- Front end of a 300 W servo motor: it bolts to the machine and holds the front bearing and oil seal.
- Datum: mounting face and shaft axis; distances run back.
- Machine: 90 mm square, pilot 80 h7 standing 5 mm forward, four M6 on a 100 mm circle. Nothing else may stand proud of the face.
- Seal 30 mm outside, from -5 to 1 mm.
- Bearing 42 mm outside, from 4.5 to 16.5 mm, held both ways; DIN 472 ring behind it.
- Next shell: joint at 26 mm, spigot 84.96 mm by 3.5 mm with a 1 mm O-ring; M4 threads at (-24, 41) and its quarter turns; 5 mm dowel at (24, 41).
- Winding: fills radii 27.5 to 40 mm from 18.5 mm back.
- Rotor: its 52 mm balance ring turns from 21.5 mm back. A DIN 471 ring on the 20 mm shaft sits before the bearing, from 3.3 mm, and goes in through the seal's bore.
- Loads: 698 N radial on the bearing, 98 N axial, 5.88 N m.
- Oil splash outside. 12,000 a year.

At 12,000 a year a die pays for this shape, so it is cast in A380 and only the fits are turned, most of them from 0.5 mm of stock. The plate is 8 mm thick.

The register is cut deeper. The trough is cast with a radius of 41 mm at the joint, so 1.5 to 1.6 mm comes off at the register and up to 2.8 mm at its cone. That goes below the casting's dense skin, and pores there can leak past the O-ring. Before the die is made, its core must be stepped to follow the register and cone, 0.5 mm inside them.

The bearing sits in a hub with a 4 mm wall, against a shoulder in front. A groove behind takes the retaining ring, so thrust is held both ways. A trough round the hub gives the winding its room, and a hollow in the pilot's front leaves a web 4 mm thick between them. Four 3.6 mm ribs tie the hub to the outer wall.

The M4 screws enter from the mounting face. Their 4 mm heads lie in notches 4.5 mm deep, 0.5 mm below the face. The notches run out through the plate's edge.

The 85 mm register centres the next shell, and a cone at its mouth squeezes the O-ring. The dowel hole is 5.2 mm, because the dowel only sets the angle.

CAD program (FreeCAD, mm):

```python
"""Front flange."""

import math
import FreeCAD as App
import Part
from FreeCAD import Vector

half = 45
corner_d = 120
flange_t = 8
frame_z = 26
barrel_r = 44.8
rib_in, rib_out = 20, 28
tie_side, tie_out = 24, 41
notch_w, notch_depth, notch_draft = 8.4, 4.5, 3
draft = 0.6
stock = 0.5  # left on the casting where it is turned; the register has 1.5 and more
lead_in = 0.4
edge_break = 0.3  # round the mounting face, its holes and the dowels' holes
mount_pcd, mount_hole = 100, 6.6
pilot_d, pilot_h = 79.98, 5
register_depth = 3.7
frame_spigot_d = 85
gland_depth = 1.25
gland_w = 1.55
frame_dowel_d = 5
dowel_play = 0.2
clear_m4 = 4.5
front_bearing, front_bearing_z = (20, 42, 12), 4.5
oil_seal = (18, 30, 6)
hub_r, hub_end = 25, 20.5
bore_groove_w = 1.85
bore_groove_d = 44.5
front_bearing_end = front_bearing_z + front_bearing[2]
origin = Vector(0, 0, 0)
axis = Vector(0, 0, 1)


def polar(r, angle):
    return r * math.cos(math.radians(angle)), r * math.sin(math.radians(angle))


def circle_of(pcd, count, start=0):
    return [polar(pcd / 2, start + k * 360 / count) for k in range(count)]


def pinwheel(x, y):
    return [(x, y), (-y, x), (-x, -y), (y, -x)]


def slope(angle):
    return math.tan(math.radians(angle))


mount_holes = circle_of(mount_pcd, 4, 45)
front_ties = pinwheel(-tie_side, tie_out)
rear_ties = pinwheel(tie_side, tie_out)
frame_dowel = rear_ties[0]
back = 1
forward = -1


def holes(places, z, way, d, depth, kind="drill"):
    return [((x, y, z), way, d, depth, kind) for x, y in places]


flange_holes = (holes(mount_holes, 0, back, mount_hole, flange_t + 1, "chamfer") + holes(front_ties, frame_z, forward, clear_m4, frame_z - notch_depth + 0.2)
                + holes([frame_dowel], frame_z, forward, frame_dowel_d + dowel_play, 5, "chamfer"))


def drilled(table):
    """The room that a table of holes takes, with the drills' points."""
    room = []
    for mouth, way, d, depth, kind in table:
        entry = [(d / 2 + edge_break, 0), (d / 2, edge_break)] if kind == "chamfer" else [(d / 2, 0)]
        points = [(0, 0), *entry, (d / 2, depth), (0, depth + 0.3 * d)]
        room.append(turned([(r, way * z) for r, z in points]).translated(Vector(*mouth)))
    return room


def pins(places, z, d, to, lean=1):
    """Tapered core pins that stand on the plane at z, and take the metal out of thick places."""
    way = Vector(0, 0, math.copysign(1, to - z))
    return [Part.makeCone(d / 2, d / 2 - abs(to - z) * slope(lean), abs(to - z), Vector(x, y, z), way) for x, y in places]


def turned(points, radius=0, rounded=()):
    """Half a section through the axis, revolved; the corners named by their numbers are rounded."""
    corners = [Vector(r, 0, z) for r, z in points]
    count = len(corners)
    starts, ends, arcs = [], [], {}
    for k, p in enumerate(corners):
        if k in rounded:
            u = (corners[k - 1] - p).normalize()
            v = (corners[(k + 1) % count] - p).normalize()
            bend = u.getAngle(v) / 2
            start = p + u * (radius / math.tan(bend))
            end = p + v * (radius / math.tan(bend))
            middle = p + (u + v).normalize() * (radius / math.sin(bend) - radius)
            arcs[k] = Part.Arc(start, middle, end).toShape()
        else:
            start = end = p
        starts.append(start)
        ends.append(end)
    edges = []
    for k in range(count):
        if k in arcs:
            edges.append(arcs[k])
        edges.append(Part.LineSegment(ends[k], starts[(k + 1) % count]).toShape())
    # The seam lies at 45 degrees, inside a rib to the hub
    return Part.Face(Part.Wire(edges)).revolve(origin, axis, 360).rotated(origin, axis, 45)


def register(d, z, way):
    """A bore for a spigot, with the O-ring's cone at its mouth, from the face at z inward."""
    r = d / 2
    return [(r + gland_depth, z), (r, z + way * gland_w), (r, z + way * register_depth)]


def tapered(outline, z, height, angle):
    """A prism with draft on a counterclockwise outline at z.

    Each entry of the outline is a point and the centre of the arc that starts there, or None for a line.
    """
    low = [Vector(p[0], p[1], z) for p, c in outline]
    centres = [None if c is None else Vector(c[0], c[1], z) for p, c in outline]
    count = len(low)
    turns, starts, ends = [], [], []  # the arcs' angles, and the outward normals at the ends of each edge
    for k, centre in enumerate(centres):
        p, q = low[k], low[(k + 1) % count]
        if centre is None:
            normal = (q - p).normalize().cross(axis)
            turns.append(0)
            starts.append(normal)
            ends.append(normal)
        else:
            a, b = p - centre, q - centre
            turn = (math.degrees(math.atan2(b.y, b.x) - math.atan2(a.y, a.x)) + 179) % 360 - 179
            sense = math.copysign(1, turn)
            turns.append(turn)
            starts.append(a.normalize() * sense)
            ends.append(b.normalize() * sense)

    inward = height * slope(angle)
    high = []
    for k, p in enumerate(low):
        m, n = ends[k - 1], starts[k]
        high.append(p + axis * height - (m + n) * (inward / (1 + m.dot(n))))

    faces = []
    for k, centre in enumerate(centres):
        j = (k + 1) % count
        if centre is None:
            faces.append(Part.Face(Part.makePolygon([low[k], low[j], high[j], high[k], low[k]])))
        else:
            side = Part.LineSegment(low[k], high[k]).toShape()
            faces.append(side.revolve(centre, axis * math.copysign(1, turns[k]), abs(turns[k])))
    caps = []
    for level in (z, z + height):
        edges = [e for f in faces for e in f.Edges if abs(e.CenterOfMass.z - level) < 1e-6]
        caps.append(Part.Face(Part.Wire(edges)))
    shell = Part.makeShell(faces + caps)
    shell.sewShape()
    return Part.makeSolid(shell)


def all_round(quarter):
    """The whole outline from its first quarter."""
    return [(pinwheel(*p)[k], None if c is None else pinwheel(*c)[k]) for k in range(4) for p, c in quarter]


def plate_outline():
    """The square plate with its corners turned off and rounded."""
    corner_r, radius = corner_d / 2, 3
    x = half - radius
    y = math.sqrt((corner_r - radius) ** 2 - x ** 2)
    k = corner_r / (corner_r - radius)
    return all_round([((half, y), (x, y)), ((x * k, y * k), (0, 0)), ((y * k, x * k), (y, x)), ((y, half), None)])


def ribbed_outline():
    """The barrel with its eight ribs."""
    radius = 0.8
    k = barrel_r / (barrel_r + radius)
    y1, y2 = rib_in - radius, rib_out + radius
    x1 = math.sqrt((barrel_r + radius) ** 2 - y1 ** 2)
    x2 = math.sqrt((barrel_r + radius) ** 2 - y2 ** 2)
    return all_round([
        ((x1 * k, y1 * k), (x1, y1)), ((x1, rib_in), None), ((half, rib_in), None), ((half, rib_out), None),
        ((x2, rib_out), (x2, y2)), ((x2 * k, y2 * k), (0, 0)),
        ((y2 * k, x2 * k), (y2, x2)), ((rib_out, x2), None), ((rib_out, half), None), ((rib_in, half), None),
        ((rib_in, x1), (y1, x1)), ((y1 * k, x1 * k), (0, 0)),
    ])


seal_r, seal_end = oil_seal[1] / 2, oil_seal[2] - pilot_h
front_seat_r = front_bearing[1] / 2
flange_front = [(pilot_d / 2 - lead_in, -pilot_h), (pilot_d / 2, lead_in - pilot_h), (pilot_d / 2, 0)]
flange_seal_bore = [(seal_r + lead_in, -pilot_h), (seal_r, 1 - pilot_h), (seal_r, seal_end), (seal_r - 0.7, seal_end)]
flange_bearing_bore = [(front_seat_r + lead_in, hub_end), (front_seat_r, hub_end - lead_in), (front_seat_r, front_bearing_z), (17, front_bearing_z),
                       (17, front_bearing_z - 2), (seal_r - 0.7, front_bearing_z - 2)]
flange_register = register(frame_spigot_d, frame_z, -1)
flange_front_pins = pins(rear_ties, -stock, 5.6, 16, 1.5) + pins(front_ties, notch_depth, 4, 15, 1.5)
flange_rear_pins = pins(front_ties, frame_z + stock, 4.1, 15, 1.5) + pins(rear_ties, frame_z + stock, 4.2, 20, 2) + pins(mount_holes, flange_t, 6.1, -stock, 1.5)


def flange_notches():
    """The room for the heads of the front screws; it runs on past the plate's edge."""
    left, right = -tie_side - notch_w / 2, -tie_side + notch_w / 2
    outline = [((left, tie_out), (-tie_side, tie_out)), ((right, tie_out), None), ((right, tie_out + 8), None), ((left, tie_out + 8), None)]
    notch = tapered(outline, -stock, notch_depth + stock, notch_draft)
    return [notch.rotated(origin, axis, 90 * k) for k in range(4)]


def flange_casting():
    casting = tapered(plate_outline(), -stock, flange_t + stock, draft)
    casting = casting.fuse(tapered(ribbed_outline(), -stock, frame_z + 2 * stock, draft)).removeSplitter()
    # Pilot, with a hollow round the seal's boss
    tip = -pilot_h - stock
    casting = casting.fuse(turned([(0, tip), (pilot_d / 2 + stock, tip), (pilot_d / 2 + stock + 0.2, -stock), (0, -stock)])).removeSplitter()
    casting = casting.cut(turned([(19.5, tip), (20, -1.5), (35.5, -1.5), (36, tip)], 1, (1, 2)))
    # Room for the winding round the bearing's hub, and four ribs to the hub
    top = frame_z + stock
    casting = casting.cut(turned([(hub_r + 0.6, 2.5), (40.2, 2.5), (41, top), (0, top), (0, hub_end + stock), (hub_r, hub_end + stock)], 1.5, (0, 1)))
    rib = tapered([((33 - 9.5, -1.8), None), ((33 + 9.5, -1.8), None), ((33 + 9.5, 1.8), None), ((33 - 9.5, 1.8), None)], 2, 11, 2)
    casting = casting.fuse([rib.rotated(origin, axis, 45 + 90 * k) for k in range(4)]).removeSplitter()
    casting = casting.cut(turned([(0, tip), (seal_r - stock, tip), (seal_r - stock - 0.35, seal_end - stock), (seal_r - 1.2, seal_end - stock),
                                  (seal_r - 1.45, front_bearing_z + stock), (front_seat_r - stock - 0.6, front_bearing_z + stock),
                                  (front_seat_r - stock, top), (0, top)]))
    casting = casting.cut(flange_notches())
    casting = casting.cut(flange_front_pins + flange_rear_pins)
    return casting.removeSplitter()


def mounting_face(flange):
    level = [f for f in flange.Faces if isinstance(f.Surface, Part.Plane) and abs(f.Surface.Axis.z) > 0.9999 and abs(f.CenterOfMass.z) < 0.01]
    return max(level, key=lambda f: f.Area)


flange = flange_casting()
flange = flange.cut(turned([(0, -pilot_h), *flange_front, (corner_d, 0), (corner_d, -10), (0, -10)]))
flange = flange.cut(turned([(0, -pilot_h), *flange_seal_bore, *flange_bearing_bore[::-1], (38, hub_end), (38, flange_register[-1][1]), *flange_register[::-1],
                            (corner_d, frame_z), (corner_d, frame_z + 5), (0, frame_z + 5)]))
flange = flange.cut(Part.makeCylinder(bore_groove_d / 2, bore_groove_w, Vector(0, 0, front_bearing_end)))
flange = flange.cut(drilled(flange_holes)).removeSplitter()
flange = flange.makeChamfer(edge_break, mounting_face(flange).OuterWire.Edges)

result = flange
Part.show(result)
```
